One rod ties the front of each hull of a survey catamaran to the leg of its aluminium bridge. It runs right through the hull. Distances are from the hull's inner face, positive toward the bridge.

- Sleeve in the hull: 9 mm bore, from −125 to +2 mm.
- Bridge leg: +2 to +6 mm, with an 8.5 mm hole.
- Outer end: M8 washer, 1.6 mm, and plain nut, 6.8 mm, fixed with thread lock. It should stick out as little as possible.
- Inner end: M8 washer, 1.6 mm, and locknut, 9.2 mm high, undone when the hulls come off.
- A split ring, 1.6 mm thick over both turns and 22 mm across, must stop the locknut from getting lost if it works loose.
- Clamping force: 7.5 kN, from 12 N m.
- Lake water and air, years between changes.
- 20 a year.

The load is the clamping force: 7.5 kN on an M8 thread's 36.6 mm² is 205 MPa. Annealed 316 would be at its limit there, so I ask for cold-drawn 316 bar, which also stands the water. The rod is turned from 8 mm stock and threaded at both ends; twenty a year need nothing more.

The outer end stands 9 mm past the sleeve. Washer and nut take 8.4 mm, so only 0.6 mm shows. On the inner side the locknut ends at 16.8 mm, and the thread runs from 5 to 18 mm, enough to tighten it fully.

Beyond the thread the rod steps down to 6 mm and ends at 29 mm. This tip guides the nut on, and a 3 mm cross hole at 25 mm takes the split ring. The hole lies outside the clamped length, so it doesn't weaken the rod.

The model, in CadQuery:

```python
"""Fore tie rod."""

import cadquery as cq

SLEEVE_L = (125, 145.5)
ROD_D = 8
ROD_OUT = 9
ROD_TIP_D = 6
ROD_NECK = 19
ROD_END = 29
ROD_EYE = 25
ROD_EYE_D = 3

k = 0

start = -SLEEVE_L[k] - ROD_OUT
r, tip = ROD_D / 2, ROD_TIP_D / 2
rod = (
    cq.Workplane("XZ")
    .polyline(
        [
            (0, start),
            (r - 1, start),
            (r, start + 1),
            (r, ROD_NECK - 1),
            (tip, ROD_NECK),
            (tip, ROD_END - 0.6),
            (tip - 0.6, ROD_END),
            (0, ROD_END),
        ]
    )
    .close()
    .revolve(360, (0, 0), (0, 1))
)
# for the split ring
eye = (
    cq.Workplane("YZ", origin=(0, 0, ROD_EYE))
    .circle(ROD_EYE_D / 2)
    .extrude(ROD_D / 2, both=True)
)

result = rod.cut(eye)
```
